Two swinging levers of a walking toy share one long shaft between two brick walls. Design that shaft; 80,000 are needed a year.

Positions are from the outer wall's outside face:
- The walls occupy 0 to 7.8 mm and 56 to 63.8 mm. Each has a 4.9 mm round hole, with a recess 6 mm across and 0.8 mm deep at both faces.
- The levers are centred at 19.9 and 43.9 mm and turn on the shaft in 4.9 mm holes.
- Four bushes, centred at 11.9, 27.9, 35.9 and 51.9 mm, keep the levers in place. Their cross-shaped holes are 4.69 mm across with 1.83 mm arms, and should grip lightly.
- The shaft goes in from outside and must not pass right through or stand proud of the outer face.
- Beyond the inner wall 8 mm is free.
- A jammed leg loads one lever with 15 N.

The bushes dictate a cross section, so the levers and walls run on its four rounded edges. I make the shaft 4.7 mm across with 1.84 mm arms, which gives the bushes 0.01 mm of grip and the round holes 0.2 mm of play.

The shaft is 63.8 mm long and ends flush with the inner wall. A round head, 5.8 mm across and 0.8 mm thick, drops into the outer recess. It stops the shaft from passing through and leaves nothing proud. The first bush, against the inside of the same wall, keeps it from backing out. The far end has a 0.5 mm chamfer, and the head carries a shallow dimple.

With 15 N on a lever 16 mm from one wall's centre and 40 mm from the other's, the moment is 15 x 16 x 40 / 56 = 171 N mm. Over a section modulus of about 6.9 mm³ that is 25 MPa, which acetal bears with a factor over two. It also slides dry on ABS. A split cavity moulds it.

CAD program (build123d, mm):

```python
"""Pivot axle."""

from build123d import *

PITCH = 8
PLAY = 0.2  # every element is this much under the grid
RECESS_H = 0.8
CROSS_W = 1.8
GRIP = 0.04  # added to the arms' width; the bushes' holes are 0.03 over CROSS_W, which leaves 0.01 to grip
SHAFT_D = 4.7
PIN_BORE = 3.1
COLLAR_D = 5.8
DOWN = (Align.CENTER, Align.CENTER, Align.MAX)


def span(modules):
    return modules * PITCH - PLAY


def cross_section(diameter, arm):
    with BuildSketch() as section:
        Rectangle(2 * diameter, arm)
        Rectangle(arm, 2 * diameter)
        Circle(diameter / 2, mode=Mode.INTERSECT)
    return section.sketch


def axle(length):
    """A cross axle from z = 0 down, with a lead-in at both ends."""
    with BuildPart() as part:
        Cylinder(SHAFT_D / 2, length, align=DOWN)
        chamfer(part.edges().filter_by(GeomType.CIRCLE), 0.5)
        extrude(cross_section(2 * SHAFT_D, CROSS_W + GRIP), amount=-length, mode=Mode.INTERSECT)
    return part.part


with BuildPart() as part:
    add(axle(span(8)))
    Cylinder(COLLAR_D / 2, RECESS_H, align=DOWN)
    Cylinder(PIN_BORE / 2, 0.1, align=DOWN, mode=Mode.SUBTRACT)

result = part.part
```
